Job: close the seam between the upper and lower plastic shells along one side of an aircraft's tail, and carry the tail's load across it. 400 a year, two per aircraft.

x runs forward from the tail tip, y out from the centreline, z up from the seam. The shells' inside is at y = 113 from x = 610 forward. Behind that it closes in by 2 degrees, to y = 96.8 at x = 145, where the shells end. Your piece starts at x = 133, inside a removable tail cone whose inside is at y = 96.8 or more. Above and below the seam the shells' inside leans in 3 degrees. Frames stand at x = 133 to 151, 337.5 to 346.5, 505 to 511 and 640 to 649; they will be notched to suit you. From x = 640 forward another strip holds the seam, with its flat inner face at y = 100.9 and about 23 mm high. Join onto it.

Keep below z = 12.6, where hatch tabs begin, and outside y = 70 ahead of x = 649, where a bay lining stands. In a 28 g landing the tail, about 5 kg, puts 1.4 kN of vertical shear into the body, half on each side.

Both shells need a glue face, so the strip is 24 mm high and centred on the seam: 12 mm for each shell, with its top 0.6 mm under the hatch tabs. With 700 N on this side and an effective body depth of about 200 mm, the seam carries 3.5 N/mm, or 0.29 MPa over 12 mm. That is little for epoxy.

Spruce is light and stiff along its length. The shape changes in plan, so it is routed from a planed plank rather than sawn as a strip. The inner face runs straight at y = 86. The outer face follows the 2 degree taper, so the strip is 26 mm wide at x = 610 and still 9.6 mm at the tail end.

At x = 636 it steps in and laps 110 mm along the inner face of the forward strip, with 0.1 mm for glue. A 4 mm radius in the step suits the cutter and avoids a sharp notch. Top and bottom are alike, so one shape turned over serves both sides.

The model, in CadQuery:

```python
"""Tail longeron. Closes the seam from the tail ring to the bay frame, and laps inside the seam longeron.

Here z starts at the strip's underside, 12 mm below the seam."""

from math import radians, tan
import cadquery as cq

BOND = 0.1
HALF = 115  # half the width
DRAFT = 3
WALL = 2
TAIL_X = 145
TAPER_X = 610
TAPER = 2
CONE_LAP = 12
TAIL_RING_X = TAIL_X - CONE_LAP
BAY_FRAME_X = 640
SEAM_LONGERON = (12, 24)
TAIL_LONGERON_Y, LONGERON_LAP = 86, 110  # inner face; lap on the seam longeron
DIHEDRAL = 5.5


def seam_section():
    """Corners in y and z of the seam longeron, the forward strip that this one laps. Its top slopes down inward by DIHEDRAL."""
    (depth, width), outer = SEAM_LONGERON, HALF - WALL - BOND
    edge = outer - width / 2 * tan(radians(DRAFT))
    return [(outer - depth, -width / 2), (edge, -width / 2), (outer, 0), (edge, width / 2), (outer - depth, width / 2 - (edge - outer + depth) * tan(radians(DIHEDRAL)))]


(inner, _), (edge, _) = seam_section()[:2]
step, end = (BAY_FRAME_X - 4, inner - BOND), BAY_FRAME_X + LONGERON_LAP

result = (
    cq.Workplane("XY")
    .polyline([(TAIL_RING_X, TAIL_LONGERON_Y), (end, TAIL_LONGERON_Y), (end, step[1]), step, (step[0], edge), (TAPER_X, edge),
               (TAIL_RING_X, edge - (TAPER_X - TAIL_RING_X) * tan(radians(TAPER)))])
    .close()
    .extrude(SEAM_LONGERON[1])
    .edges(cq.selectors.NearestToPointSelector((step[0], step[1], SEAM_LONGERON[1] / 2)))
    .fillet(4)
)
```
